The last gear of a small steering servo turns the car's horn and the angle sensor. Heights are in mm above the face on which it runs, a ring 3.8 across.
- Driven by a PBT-GF30 pinion: module 0.45, 10 teeth, shift +0.35, 5.54 across the tips, teeth thinned to 0.74 on the 4.5 pitch circle, 7.2 away, toothed from -0.3 to 2.55.
- Sensor shaft on the axis: 2.0 across, flat 0.5 from centre and toward the pinion at mid-travel, tip at 3.35. It must follow without slack. It turns in a 2.04 bore, 7 long, below the running face, which takes the side loads at the gear's lower end.
- Cover: ceiling at 2.95, and at 3.85 over the half away from the pinion. The step between them, 1.0 from the axis toward the pinion, is there to stop the gear at ±90°.
- Cover bearing: bore 5.98, from the ceiling up to 4.95.
- Horn: 48 V teeth for a 5.9 shaft, on the stretch from 4.95 to 9.45, with a 2.5 thread-forming screw.
- 0.163 N m at stall, 50 N down when the horn is fitted, damp storage.
- 300,000 a year.

Wheel, stop, journal and horn spline share one axis, so one moulding keeps them true and saves joints. PA6-GF30 carries the 33 N tooth load at stall (0.163 / 0.00495) even when damp, and it differs from the pinion's PBT.

The 7.2 mm centre distance and module 0.45 give 22 teeth, 2.75 mm wide. The wheel is cored from below to even out its walls, leaving a 3.8 mm hub to stand on the running face.

A 2.0 mm wide tab rises opposite the pinion, among teeth that never mesh within ±90°, and overlaps the cover's step by 0.7 mm. The D-bore has two tapered crush ribs on its flat, which push the sensor's shaft onto the axis and take up the slack.

The 5.9 mm journal stays plain up to the cover's top. Above it the 48 V teeth end in a rounded cone that leads the horn on. The screw's pilot is 2.1 mm across and 5.2 mm deep.

CAD program (FreeCAD, mm):

```python
"""Output gear."""

import FreeCAD as App
import Part
from FreeCAD import Vector
from math import atan, cos, hypot, pi, radians, sin, sqrt, tan

HIGH_DECK = 28.7
RING_H = 0.3
LIP_H = 0.7
LIP_LEAD = 0.2
STOP_CEILING = 27.0
TAB_CEILING = 27.9
INNER_R = 0.3
SMALL_LEAD = 0.1
BRIDGE_TOP = 20.0
UNIT_PLAY = 0.05
END_PLAY = 0.2  # over each gear stack, which stands on its seat


class Teeth:
    """Involute spur teeth. Shift, addendum and thicker, which shares the strength out between the gears of a pair, are in modules."""

    def __init__(self, module, count, shift, addendum, thicker=0.0):
        self.module = module
        self.count = count
        self.shift = shift
        self.addendum = addendum
        self.thicker = thicker

    @property
    def base_r(self):
        return self.module * self.count / 2 * cos(radians(PRESSURE_ANGLE))

    @property
    def tip_r(self):
        return self.module * (self.count / 2 + self.shift + self.addendum)

    @property
    def foot_r(self):
        """Where the flank ends and the round of the root begins."""
        return max(self.base_r, self.module * (self.count / 2 + self.shift - 1))

    @property
    def half_tooth(self):
        """Half the angle that a tooth takes up on the base circle."""
        pressure = radians(PRESSURE_ANGLE)
        return (pi / 2 + 2 * self.shift * tan(pressure) + self.thicker - BACKLASH) / self.count + tan(pressure) - pressure

    def roll(self, r):
        """The angle through which the involute has unwound at radius r."""
        return sqrt((r / self.base_r) ** 2 - 1)

    @property
    def root_r(self):
        """The bottom of the one arc that is tangent to both flanks of a gap."""
        foot = self.roll(self.foot_r)
        centre = foot + pi / self.count - self.half_tooth
        return self.base_r * (1 / cos(centre) - tan(centre) + foot)


PRESSURE_ANGLE, BACKLASH = 20, 0.03  # in modules, taken off each tooth; the pair together is thinner still
OUTPUT_WHEEL = Teeth(0.45, 22, -0.35, 0.9, 0.11)
FACE_2 = 1.3
FACE_3 = 2.4
GEAR_CLEAR, CASE_CLEAR = 0.3, 0.25  # between wheels that pass over each other; between a wheel and the case
GEAR_2_WEB = 0.8
GEAR_2_Z = BRIDGE_TOP + CASE_CLEAR + GEAR_2_WEB - FACE_2
GEAR_3_Z = GEAR_2_Z + FACE_2 + GEAR_CLEAR
OUTPUT_Z = GEAR_3_Z + FACE_3 + GEAR_CLEAR  # the running face, where the gear's own z = 0 lies; this and the other named heights count from the case's underside
OUTPUT_FACE = STOP_CEILING - END_PLAY - OUTPUT_Z
GATES, DIMPLE_D, DIMPLE_DEPTH = 3, 0.8, 0.3  # a ring of dimples under each moulded gear takes the stubs of its gates
OUTPUT_GATE_R = 3.6
SPLINE_D, SPLINE_TEETH, SPLINE_TOP = 5.9, 48, 33.5
SPLINE_ROOT_D, SPLINE_LAND = 5.55, 0.05  # flanks at about 90 degrees
SPLINE_LEAD_L, SPLINE_END_D, SPLINE_ROUND = 1.4, 5.3, 0.5
HORN_PILOT_D, HORN_PILOT_DEPTH = 2.1, 5.2  # for a 2.5 mm thread-forming screw
OUTPUT_HUB_D, OUTPUT_RIM_D, OUTPUT_WEB = 3.8, 5.8, 1.4
TAB_W, TAB_REACH = 2.0, 5.1
D_BORE_PLAY, CRUSH_RIB_D, CRUSH_RIB_PITCH, CRUSH = 0.05, 0.4, 1.0, 0.1  # two ribs on the flat of the D-bore take up its play
POT_SHAFT_D = 2.0
POT_SHAFT_FLAT = 0.5
POT_SHAFT_TOP = 27.4
FLANK_STEPS = 6


def polar(r, angle):
    return Vector(r * cos(radians(angle)), r * sin(radians(angle)), 0)


def pin_hole(d, depth, lead):
    """A hole with a lead-in at its mouth, which lies at the origin; it runs up."""
    mouth = Part.makeCone(d / 2 + lead, d / 2, lead)
    return mouth.fuse(Part.makeCylinder(d / 2, depth - lead, Vector(0, 0, lead)))


def gear_outline(teeth, gap_at):
    """The outline of a spur gear, with a gap in the given direction."""
    step, foot, tip = 360 / teeth.count, teeth.roll(teeth.foot_r), teeth.roll(teeth.tip_r)

    def flank(roll, middle, side):
        r, angle = teeth.base_r * hypot(1, roll), radians(middle) + side * (teeth.half_tooth - roll + atan(roll))
        return Vector(r * cos(angle), r * sin(angle), 0)

    def flank_edge(middle, side):
        curve = Part.BSplineCurve()
        curve.interpolate([flank(roll, middle, side) for roll in involute])
        return curve.toShape()

    first = gap_at + step / 2
    involute = [foot + (tip - foot) * sqrt(k / FLANK_STEPS) for k in range(FLANK_STEPS + 1)]
    edges = []
    for k in range(teeth.count):
        middle = first + k * step
        crest = polar(teeth.tip_r, middle)
        root = polar(teeth.root_r, middle + step / 2)
        edges += [
            flank_edge(middle, -1),
            Part.Arc(flank(tip, middle, -1), crest, flank(tip, middle, 1)).toShape(),
            flank_edge(middle, 1),
            Part.Arc(flank(foot, middle, 1), root, flank(foot, middle + step, -1)).toShape(),
        ]
    return Part.Face(Part.Wire(edges))


def gate_dimples(radius):
    places = [polar(radius, 90 + 360 * k / GATES) for k in range(GATES)]
    return [Part.makeCone(DIMPLE_D / 2, DIMPLE_D / 2 - UNIT_PLAY, DIMPLE_DEPTH, place) for place in places]


def d_bore(depth):
    """The bore for the potentiometer's flatted shaft, less its crush ribs, which taper to lead the shaft in."""
    flat = POT_SHAFT_FLAT + UNIT_PLAY
    # All play lies on the side of the flat, so that the ribs push the shaft onto the gear's axis
    bore = pin_hole(POT_SHAFT_D + D_BORE_PLAY, depth, SMALL_LEAD).translated(Vector(0, D_BORE_PLAY / 2, 0))
    bore = bore.cut(Part.makeBox(2 * POT_SHAFT_D, POT_SHAFT_D, depth, Vector(-POT_SHAFT_D, flat, 0)))
    rib_y = POT_SHAFT_FLAT - CRUSH + CRUSH_RIB_D / 2
    for x in (-CRUSH_RIB_PITCH / 2, CRUSH_RIB_PITCH / 2):
        rib = Part.makeCylinder(CRUSH_RIB_D / 2, depth, Vector(x, rib_y, LIP_H))
        taper = Part.makeCone(SMALL_LEAD / 4, CRUSH_RIB_D / 2, LIP_H, Vector(x, rib_y, 0))
        bore = bore.cut(rib.fuse(taper))
    return bore


top, spline_z = SPLINE_TOP - OUTPUT_Z, HIGH_DECK + RING_H - OUTPUT_Z

# Journal and spline, which ends in a rounded cone that leads the horn on
lead_z = top - SPLINE_LEAD_L
shaft = Part.makeCylinder(SPLINE_D / 2, lead_z - OUTPUT_FACE, Vector(0, 0, OUTPUT_FACE))
shaft = shaft.fuse(Part.makeCone(SPLINE_D / 2, SPLINE_END_D / 2, SPLINE_LEAD_L, Vector(0, 0, lead_z)))
shaft = shaft.makeFillet(SPLINE_ROUND, [e for e in shaft.Edges if e.CenterOfMass.z > top - 1e-4])

depth, groove = (SPLINE_D - SPLINE_ROOT_D) / 2, pi * SPLINE_D / SPLINE_TEETH - SPLINE_LAND
reach = 1.1  # the grooves' cutters end just outside the shaft, clear of each other
corners = [
    Vector(SPLINE_ROOT_D / 2, 0, spline_z),
    Vector(SPLINE_ROOT_D / 2 + reach * depth, -reach * groove / 2, spline_z),
    Vector(SPLINE_ROOT_D / 2 + reach * depth, reach * groove / 2, spline_z),
]
cutter = Part.Face(Part.makePolygon(corners + corners[:1])).extrude(Vector(0, 0, top - spline_z))
shaft = shaft.cut([cutter.rotated(Vector(0, 0, 0), Vector(0, 0, 1), 360 * k / SPLINE_TEETH) for k in range(SPLINE_TEETH)])

# Wheel, and the stop tab, which rises from among teeth that never come into mesh
wheel = gear_outline(OUTPUT_WHEEL, gap_at=90).extrude(Vector(0, 0, OUTPUT_FACE))
tab_h = TAB_CEILING - END_PLAY - OUTPUT_Z
tab = Part.makeBox(TAB_W, 2 * TAB_REACH, tab_h, Vector(-TAB_W / 2, -2 * TAB_REACH, 0))
tab = tab.common(Part.makeCylinder(TAB_REACH, tab_h))
gear = wheel.fuse(tab).fuse(shaft).removeSplitter()

# The wheel is cored from below, round the hub that stands on the running face
core_h = OUTPUT_FACE - OUTPUT_WEB
coring = Part.makeCylinder(OUTPUT_RIM_D / 2, core_h).cut(Part.makeCylinder(OUTPUT_HUB_D / 2, core_h))
coring = coring.makeFillet(INNER_R, [e for e in coring.Edges if e.CenterOfMass.z > core_h - 1e-4])
gear = gear.cut(coring)
gear = gear.cut(gate_dimples(OUTPUT_GATE_R))

# Bore for the potentiometer's shaft, which stops short of its end. Pilot for the horn's screw
gear = gear.cut(d_bore(POT_SHAFT_TOP + LIP_LEAD - OUTPUT_Z))
pilot = pin_hole(HORN_PILOT_D, HORN_PILOT_DEPTH, INNER_R)
pilot.Placement = App.Placement(Vector(0, 0, top), App.Rotation(Vector(1, 0, 0), 180))
gear = gear.cut(pilot)

result = gear
Part.show(result)
```
